The lead screw of a micromanipulator axis turns in two ball bearings, 5 x 11 x 5 mm, which fill a bore and end flush with its face. We need the piece that keeps their outer rings in while the screw pushes outward with up to 60 N. Measured from the screw's axis and that face, there is an M2 thread 8 mm to each side, and a floor runs parallel to the line through them, 10 mm below the axis. The inner rings are 6.9 mm across. A nut that turns with the screw, 9.2 mm over its corners, starts 1 mm out from the face, and a coupling 15 mm across starts 4.5 mm out. The place is dry and covered; 900 are needed a year.

The piece must press on the outer rings only and let the nut turn inside it. A flat plate does that, so I laser-cut it from 1.5 mm stainless 304 sheet and tumble off the burrs.

The hole is 9.8 mm. It laps the 11 mm outer ring by 0.6 mm all round and clears the nut's corners by about 0.3 mm. Two 2.2 mm holes, 16 mm apart, take the M2 screws.

The outline is a 21.2 mm disc, which leaves 1.5 mm of metal outside each screw hole. A full disc would strike the floor 10 mm below the axis, so two sides are cut flat, 15 mm apart. Beside the hole, two legs of 2.6 mm remain. Even with the whole load at the middle, the stress is 30 N x 8 mm / 1.95 mm³ = 123 MPa, below the 205 MPa yield.

The model, in CadQuery:

```python
"""Bearing retainer."""

import cadquery as cq


def both(half, middle=0):
    """From one side to the other."""
    return (middle - half, middle + half)


RETAINER_T, RETAINER_SCREWS = 1.5, both(8)

retainer = (
    cq.Workplane("XY")
    .circle(10.6)
    .extrude(RETAINER_T)
    .intersect(cq.Workplane("XY").rect(22, 15).extrude(RETAINER_T))
)
retainer = retainer.cut(cq.Workplane("XY").circle(9.8 / 2).extrude(RETAINER_T))
retainer = retainer.cut(
    cq.Workplane("XY")
    .pushPoints([(x, 0) for x in RETAINER_SCREWS])
    .circle(2.2 / 2)
    .extrude(RETAINER_T)
)

result = retainer
```
